The front wheel of a rubber track rides in a sliding fork with one side plate at each end of its axle. This note is for that plate; we need 160 a year.

Datum is the axle's centre, x rearward. The axle's end is 20 mm round, with flats above and below, 14 mm apart. The plate must keep it from turning, yet let the wheel be pulled out forward. The flats run for 7.6 mm inside the frame's side wall, and the plate slides along that wall.

A steel cross block joins the two plates permanently. It is 60 mm high and 15.9 thick, with its front face at x = 112. At full recoil the track pushes the wheel back with 7.1 kN, shared by both plates. Mud and water are constant.

The load always pushes the axle backward, so a slot that opens forward holds it without a cap: the track itself keeps the axle seated. The slot is 14.3 mm wide, 0.3 more than the flats, and its mouth flares so the axle finds its way in.

I laser-cut the plate from 6.35 mm S235, which leaves 1.3 mm of the flatted length as sliding clearance. Each plate takes 3.55 kN on a seat of 14 x 6.35 mm, or 40 MPa. Mild steel is ample and welds well to the block.

The plate is 60 mm high, like the block, which gives the longest upright seams. It runs 8 mm past the block's rear face, so there is a ledge for a weld behind as well as in front. The two front corners are rounded to 25 mm. Zinc plating protects the sliding faces at little thickness.

The model, in OpenSCAD:

```openscad
// Fork leg.

$fn = 96;

T_THICK = 6.35;
T_SPROCKET = 15.88;
AXLE_D = 19.99;
AXLE_FLATS = 14;
FORK_H = 60;
FORK_REACH = 112;
T_CROSSHEAD = T_SPROCKET;

eps = 0.01;

// Takes the flats of an axle that lies at the origin; it opens toward -x, so far off, with a flared mouth.
module axle_slot(reach) {
    half = AXLE_FLATS / 2 + 0.15;
    intersection() {
        circle(AXLE_D / 2 + 0.155);
        square([2 * AXLE_D, 2 * half], center = true);
    }
    polygon([
        [0, half], [8 - reach, half], [-reach - 2, half + 2.5],
        [-reach - 2, -half - 2.5], [8 - reach, -half], [0, -half]
    ]);
}

back = FORK_REACH + T_CROSSHEAD + 8;
corner_r = FORK_H / 2 - 5;

module leg_outline() {
    hull() {
        for (y = [-1, 1])
            translate([corner_r - FORK_H / 2, y * (FORK_H / 2 - corner_r)])
                circle(corner_r);
        translate([0, -FORK_H / 2])
            square([back, FORK_H]);
    }
}

linear_extrude(height = T_THICK, center = true)
    difference() {
        leg_outline();
        axle_slot(FORK_H / 2);
    }
```
